Design the barrel of an oil cylinder that helps to hold up a robot's arm. It pulls: oil at 57 to 105 bar fills the rod side, and the other side is dry.

- Bore: 80, for a lip seal and a guide band. The piston is 47 long and moves 366.
- Lower end: a cap with a spigot 79.95 across and 4 long.
- Upper end: a gland with the same fit and an O-ring in its first 19; from there its nose is 62 across, which leaves the port open, and it reaches 37 into the bore.
- Cap and gland each have eight M8 clearance holes on a 96 circle, the first 22.5° from the x axis.
- Oil port: M22 × 1.5, on the y axis, 30 below the upper end. Its 30 mm sealing washer needs a flat 53 from the cylinder's axis.
- An accumulator bottle stands alongside; its wall is 63 from the axis.

The seals must go in unharmed, and must never cross the port. One per robot, 300 a year.

The length adds up from the inside: 4 for the cap's spigot, 1 of clearance, 47 of piston, 366 of stroke, 20 to spare and 37 of gland nose make 475. At full stroke the piston still stops 16 short of the port's edge.

Pressure doesn't set the wall. At 105 bar a 16 mm wall sees 10.5 × 80 / (2 × 16) = 26 MPa on average, and 32 at the bore. The end screws do: M8 on a 96 circle leaves 4 mm of steel on either side of the thread (on the inside 2.5 at the upper mouth and along the lower one's register, and 2 at that register's chamfered edge), which gives an outside of 112 and 7 of air to the bottle. The 39.6 kN on the gland is about 5 kN a screw.

I bore it from S355 tube, tap the ends in a jig and grind the bore right through for the seals. Both mouths have a 20° lead-in, 4 long, so the lips slide in. At the lower one, where the piston goes in, a lead-in from the very end would take up the whole length of the cap's spigot, and the cap could sit 0.2 off centre, not 0.025. So that mouth has a register 83 across and 4 deep ahead of its lead-in, and I ask the cap's designer for a spigot of 82.95 to suit, still 4 long, with a 0.5 chamfer at its end. The barrel isn't made until that is agreed: the brief's 79.95 spigot would have 1.5 of play to each side in the register, and only the screws in their 9 mm holes would hold the cap, to within 0.5 of centre. At the bottom of its stroke the piston dips 3 into the lead-in, and its guide band starts just where that ends. The port's spot face is 32 across and 3 deep. Two end screws straddle the port, 22.5° to each side, and miss it.

The model, in CadQuery:

```python
"""Balancer barrel. Its lower end is at z = 100, its upper end at z = 575."""

import math
import cadquery as cq

PITCH = {8: 1.25}
OIL_PORT = 22
DRILL_POINT = 140
LEAD_IN = 0.5
RAMP = 20  # lead-ins for seals: the angle of turned ones

BARREL_START = 100
BARREL_END = 575
OUTSIDE, REGISTER, BORE = 112 / 2, 83 / 2, 80 / 2  # the register, 83 across, centres the cap
RAMP_LENGTH = 4
RAMP_RISE = RAMP_LENGTH * math.tan(math.radians(RAMP))
PORT_FACE = (0, 53, BARREL_END - 30)


def tapped(size, depth):
    """A blind tapped hole that goes down from the origin."""
    core, end = size - PITCH[size], depth + 2 * PITCH[size]
    tip = end + core / 2 / math.tan(math.radians(DRILL_POINT / 2))
    return (
        cq.Workplane("XZ")
        .polyline([(0, 0), (size / 2, 0), (size / 2, -depth), (core / 2, -depth), (core / 2, -end), (0, -tip)])
        .close()
        .revolve(360, (0, 0, 0), (0, 1, 0))
        .val()
    )


def bolt_circle(drill, z, out):
    """Eight holes in the end face at z, which looks toward out."""
    return (
        cq.Workplane(cq.Plane((0, 0, z), (1, 0, 0), out))
        .polarArray(96 / 2, 22.5, 360, 8)
        .eachpoint(lambda place: drill.moved(place), useLocalCoordinates=True)
    )


barrel = (
    cq.Workplane("XZ")
    .polyline([
        (OUTSIDE - LEAD_IN, BARREL_START),
        (OUTSIDE, BARREL_START + LEAD_IN),
        (OUTSIDE, BARREL_END - LEAD_IN),
        (OUTSIDE - LEAD_IN, BARREL_END),
        (BORE + RAMP_RISE, BARREL_END),
        (BORE, BARREL_END - RAMP_LENGTH),
        (BORE, 104 + RAMP_LENGTH),
        (BORE + RAMP_RISE, 104),
        (REGISTER, 104),
        (REGISTER, BARREL_START + LEAD_IN),
        (REGISTER + LEAD_IN, BARREL_START),
    ])
    .close()
    .revolve(360, (0, 0, 0), (0, 1, 0))
)

drill = tapped(8, 19)
barrel = barrel.cut(bolt_circle(drill, BARREL_START, (0, 0, -1)))
barrel = barrel.cut(bolt_circle(drill, BARREL_END, (0, 0, 1)))

# the oil port, with its spot face, starts 1 outside the barrel
port = (
    cq.Workplane("XZ", origin=(0, OUTSIDE + 1, PORT_FACE[2]))
    .circle(32 / 2)
    .extrude(OUTSIDE + 1 - PORT_FACE[1])
    .union(
        cq.Workplane("XZ", origin=(0, OUTSIDE + 1, PORT_FACE[2]))
        .circle(OIL_PORT / 2)
        .extrude(19 + 1)
    )
)

result = barrel.cut(port)
```
